Each of the two wires of an arc spray gun gets its current at a terminal on the front face of a phenolic housing. Heights are from the gun's mounting face.

A copper guide tube of 10 mm meets the housing's face at height 65.6 and rises 12° forward; it is silver-soldered into your part. The wire pushes the guide forward with about 100 N, 200 at most, and the terminal must hold it. The 50 mm² supply cable comes up from below with a lug for M8: palm 20 mm wide, barrel end 37 mm below the bolt. An insulating cover leaves a room 23 mm wide, from height 9 to 79.5. The housing can be tapped for M5.

Current is 200 A; the air is dusty. That makes 2,000 a year.

Everything happens on one upright block, so the terminal is a length sawn from copper bar of 15 × 20 mm, 63 mm long, standing from height 15 to 78. The bar's faces stay as they are.

The M8 thread for the lug sits at height 51, close under the guide. The current crosses only a short piece of 300 mm², 0.7 A/mm², and the lug's barrel still ends at height 14, inside the cover. The two M5 screws that hold the block go below, at 22 and 37, out of the current's path. Their heads are sunk 5.5 mm so that the lug lies over them.

The guide's seat is a 10.1 mm bore right through the 15 mm thickness, drilled at 12° in a jig. The 0.1 mm lets silver solder run in, and the long joint passes the wire's push to the block. The 20 mm width leaves 1.5 mm to the cover on each side.

CAD program (CadQuery, mm):

```python
"""Arc terminal."""

import math
import cadquery as cq

CLEAR = {5: 5.5}

FEED_FRONT = 195
FEED_NIP = (150, 56)
FEED_RISE = 12
GUIDE_D = 10

TERMINAL, TERMINAL_Z = (15, 20), (15, 78)
TERMINAL_FRONT, TERMINAL_MID = FEED_FRONT + TERMINAL[0], (FEED_FRONT + TERMINAL[0] / 2, 0)
TERMINAL_SEATS = [(0, 22), (0, 37)]  # screw heads
SEAT_D, SEAT_DEPTH = 9.5, 5.5
LUG_TAP, LUG_D = (0, 51), 8  # cable lug screw

# block
terminal = (
    cq.Workplane("XY", origin=(*TERMINAL_MID, TERMINAL_Z[0]))
    .rect(*TERMINAL)
    .extrude(TERMINAL_Z[1] - TERMINAL_Z[0])
)

# fixing screws and cable lug screw
terminal = (
    terminal.faces(">X").workplane(origin=(TERMINAL_FRONT, 0, 0))
    .pushPoints(TERMINAL_SEATS)
    .cboreHole(CLEAR[5], SEAT_D, SEAT_DEPTH)
    .faces(">X").workplane(origin=(TERMINAL_FRONT, 0, 0))
    .pushPoints([LUG_TAP])
    .hole(LUG_D)
)

# wire guide bore, rising through the block
rise = math.radians(FEED_RISE)
bore_x = FEED_FRONT - 2
bore_z = FEED_NIP[1] + (bore_x - FEED_NIP[0]) * math.tan(rise)
bore = (
    cq.Workplane(cq.Plane(origin=(bore_x, 0, bore_z), xDir=(0, 1, 0), normal=(math.cos(rise), 0, math.sin(rise))))
    .circle((GUIDE_D + 0.1) / 2)
    .extrude((TERMINAL[0] + 4) / math.cos(rise))
)

result = terminal.cut(bore)
```
